- Two of these hold an upright handle bar off the front of a furnace door, leaving room for a hand.
- Bar: 218 mm long, 18 mm wide, 15 mm thick. Its back has two M5 threads, 9.5 mm deep and 190 mm apart.
- Door wall: 2 mm sheet with two 6 mm holes, also 190 mm apart, reachable from inside the door.
- The door swings sideways, so the pull of about 20 N acts parallel to the wall and across the bar.
- Gloved fingers must pass behind the bar.
- Nothing should project beyond the bar's outline or catch a sleeve.
- Indoors; the door's skin may reach 70 °C. The handle is touched at every run.
- 120 a year.

A plain block with one through hole is enough. Stainless 304 flat bar of 12 x 30 mm is sawn slightly long, milled to 28 mm, drilled, tumbled and polished. Bare polished steel has no coating for hands to wear off.

- **Height:** 30 mm is the finger room behind the bar.
- **Length:** 28 mm along the bar puts the outer ends flush with it, since 190 + 28 = 218 mm.
- **Width:** 12 mm sits 3 mm inside the bar's edge on each side.
- **Hole:** 5.5 mm passes an M5 screw from inside the door into the bar, so no head shows outside.

The sideways pull tries to tip the handle over the blocks' narrow feet. With 20 N at the bar's middle, 37.5 mm from the wall, and 6 mm from screw to foot edge, that asks 20 x 37.5/6 = 125 N of the two screws together, which is little for M5.

CAD program (FreeCAD, mm):

```python
"""Handle standoff."""

import FreeCAD as App
import Part
from FreeCAD import Vector

CLEAR = {3: 3.4, 4: 4.5, 5: 5.5, 6: 6.6, 8: 9}
STANDOFF = (12, 28, 30)

w, length, h = STANDOFF
block = Part.makeBox(w, length, h, Vector(-w / 2, -length / 2, 0))
bore = Part.makeCylinder(CLEAR[5] / 2, h)

result = block.cut(bore)
Part.show(result)
```
